- One of two facing contacts that make and break the current in a vacuum switch.
- Datum: the plane where the two touch. Each stem's head is 6.1 mm behind it, 22 mm across, with a spigot 8.9 mm in diameter and 1.5 mm long. A filler washer, 17 × 9 × 0.1 mm, joins them.
- Carries 400 A closed, pressed with 300 N, and takes the closing blow.
- Breaks 8.5 kA, a 12 kA peak. Above about 9 kA a vacuum arc narrows and melts whatever spot it stands on.
- Open, it holds 60 kV over 4 to 6 mm.
- A metal shield of 44.4 mm bore surrounds it. Its rims narrow to 38 mm between 8 and 12 mm behind each open contact's face. Keep at least 5 mm clear.
- Brazed in vacuum at 820 °C.
- 40,000 a year, two in each switch.

At 12 kA peak the arc has to be kept moving. Four slots, 2 mm wide, divide the rim into spiral arms. Current along them drives the arc round the disc.

Copper-chromium resists arc erosion and still conducts well. The powder is pressed with the slots in it and sintered; only the lands are skimmed on a lathe.

The disc is 32 mm across, 6.2 mm from the shield's wall and 5.3 mm from its rims. A 17 mm land stands 0.8 mm proud of the arms, so closed arms stay 1.6 mm apart and take no blow. The land's flat is 122 mm², which gives 3.3 A/mm².

Both faces have the same land and the same 9 mm recess, 1.5 mm deep. Either face can therefore be brazed to a stem, and two identical parts laid the same way up have mirrored arms across the gap. The disc's edges are rounded to 0.8 mm against the high field.

The part in CadQuery (millimetres):

```python
"""Contact."""

import math

import cadquery as cq

CONTACT_D, CONTACT_T, CONTACT_R = 32, 6, 0.8
LAND_D, LAND_H, LAND_R = 17, 0.8, 0.5
RECESS_D, RECESS_DEPTH = 9, 1.5  # centres it on the stem's spigot
SLOTS, SLOT_W, TIP_R = 4, 2, 1.1
SLOT_PATH = [(10.5, 0), (11.5, 25), (12.5, 50)]  # radius and angle along the arc, to where it runs straight out

knee_r, knee_angle = SLOT_PATH[-1]

# The slot is drawn with its straight run along the local x axis
start, middle, knee = [
    cq.Vector(r * math.cos(math.radians(angle - knee_angle)), r * math.sin(math.radians(angle - knee_angle)), 0)
    for r, angle in SLOT_PATH
]
path = cq.Edge.makeThreePointArc(start, middle, knee)
centre, path_r = path.arcCenter(), path.radius()


def beside(point, distance):
    """The point moved off the path, away from the arc's centre."""
    return centre + (point - centre) * ((path_r + distance) / path_r)


half_w = SLOT_W / 2
# where the outer wall of the arc meets the near wall of the straight run
tip_x = centre.x + math.sqrt((path_r + half_w) ** 2 - (half_w + centre.y) ** 2)

plane = cq.Workplane("XY", origin=(0, 0, LAND_H)).transformed(rotate=(0, 0, knee_angle))
slot = (
    plane.moveTo(CONTACT_D, -half_w)
    .lineTo(tip_x, -half_w)
    .threePointArc(beside(middle, half_w), beside(start, half_w))
    .tangentArcPoint(beside(start, -half_w), relative=False)
    .threePointArc(beside(middle, -half_w), beside(knee, -half_w))
    .tangentArcPoint((knee_r, half_w), relative=False)
    .lineTo(CONTACT_D, half_w)
    .close()
    .extrude(CONTACT_T)
)

contact = plane.circle(CONTACT_D / 2).extrude(CONTACT_T - 2 * LAND_H)
for i in range(SLOTS):
    contact = contact.cut(slot.rotate((0, 0, 0), (0, 0, 1), i * 360 / SLOTS))

contact = (
    contact.edges("|Z")
    .filter(lambda corner: math.hypot(corner.Center().x, corner.Center().y) > knee_r + SLOT_W / 4)
    .fillet(TIP_R)
)
contact = contact.faces("|Z").edges().fillet(CONTACT_R)

contact = contact.union(cq.Workplane("XY").circle(LAND_D / 2).extrude(CONTACT_T))
for side in ("<Z", ">Z"):
    contact = contact.faces(side).workplane(centerOption="CenterOfMass").hole(RECESS_D, RECESS_DEPTH)
contact = contact.faces("<Z or >Z").edges().fillet(LAND_R)

result = contact
```
